A row of AA cells needs a terminal at each end of its circuit, and one design serves both. Take the cell's axis as datum, with depth measured toward the cell from the terminal's back plane.

The tray's floor is 7.15 mm below the axis. Upright slots, 0.4 mm wide, take the terminal's side edges between 4 and 5.1 mm from the axis, and the slot posts reach depth 1.5. A 1.3 mm rib supports the back on the axis. To one side, 3.3 mm off the axis, a fixed ledge 2.2 mm wide starts 0.15 mm behind the back plane. Its underside is 2.55 mm above the axis; use it to lock the terminal in.

At one end a cell's plus pip, at least 1.0 mm high, must touch. At the other, a spring of 4 mm inside diameter is soldered on and pushes with 5 N. A 1.2 mm lead or a fuse tab is soldered to it. Current is 1.75 A, briefly 2.7 A. Quantity: 40,000 a year.

Both ends of the circuit can use one stamping if its raised nub does two jobs. The nub is 0.7 mm high, 2.4 mm across at the tip and 3.8 mm at the root. Its top stands at depth 1.0, so a 1.0 mm pip reaches it between posts that end at 1.5. Its root also centres the 4 mm spring for soldering.

The strip is C260 brass, 0.3 mm thick for the 0.4 mm slots, 10 mm wide and 11 mm high. Brass conducts well, solders easily and is springy; nickel plating keeps the contact clean.

A barb, 1 mm wide and 8.3 mm long, is cut free and bent 4 degrees backward. Its tip stands 0.58 mm out and catches 0.43 mm of the ledge. Passing the ledge stresses it to about 310 MPa, so the strip must be hard-rolled. The 1.5 mm lead hole is on the other side of the nub. A progressive die pierces, embosses, bends and blanks it.

The part in CadQuery (millimetres):

```python
"""End contact."""

import cadquery as cq

CELL_D = 14.3
CONTACT_T = 0.3
CONTACT_W = 10
CONTACT_H = 11
NUB_D, NUB_H, SOLDER_HOLE, SOLDER_AT = 2.4, 0.7, 1.5, (3.1, 2.3)
END_NUBS = (0,)
END_BARB_X = -3.3
BARB_W, BARB_L, BARB_ROOT, BARB_RISE = 1, 8.3, 1.3, 4  # bent out of each contact's back; it springs under a ledge of the tray
BARB_GAP, BARB_RELIEF = 0.3, 0.4

BARB_Y = BARB_ROOT - CELL_D / 2
nubs = END_NUBS
barb_x = END_BARB_X

strip = (
    cq.Workplane("XY")
    .center(0, (CONTACT_H - CELL_D) / 2)
    .rect(2 * nubs[-1] + CONTACT_W, CONTACT_H)
    .extrude(CONTACT_T)
    .edges("|Z")
    .fillet(1)
)
solder_hole = cq.Workplane("XY").center(*SOLDER_AT).circle(SOLDER_HOLE / 2).extrude(CONTACT_T)

window = (
    cq.Workplane("XY", origin=(barb_x, BARB_Y - BARB_RELIEF, 0))
    .box(BARB_W + 2 * BARB_GAP, BARB_RELIEF + BARB_L + BARB_GAP, CONTACT_T, centered=(True, False, False))
)
root = (
    cq.Workplane("XY", origin=(barb_x, BARB_Y - BARB_RELIEF, 0))
    .box(BARB_W, BARB_RELIEF + 0.05, CONTACT_T, centered=(True, False, False))
)
barb = (
    cq.Workplane("XY")
    .box(BARB_W, BARB_L, CONTACT_T, centered=(True, False, True))
    .rotate((0, 0, 0), (1, 0, 0), -BARB_RISE)
    .translate((barb_x, BARB_Y, CONTACT_T / 2))
)
strip = strip.cut(solder_hole).cut(window).union(root).union(barb)

# 45 degree nubs, pressed out of the strip from behind
nub = cq.Workplane(obj=cq.Solid.makeCone(NUB_D / 2 + NUB_H, NUB_D / 2, NUB_H))
for x in nubs:
    strip = strip.union(nub.translate((x, 0, CONTACT_T)))
for x in nubs:
    strip = strip.cut(nub.translate((x, 0, 0)))

result = strip
```
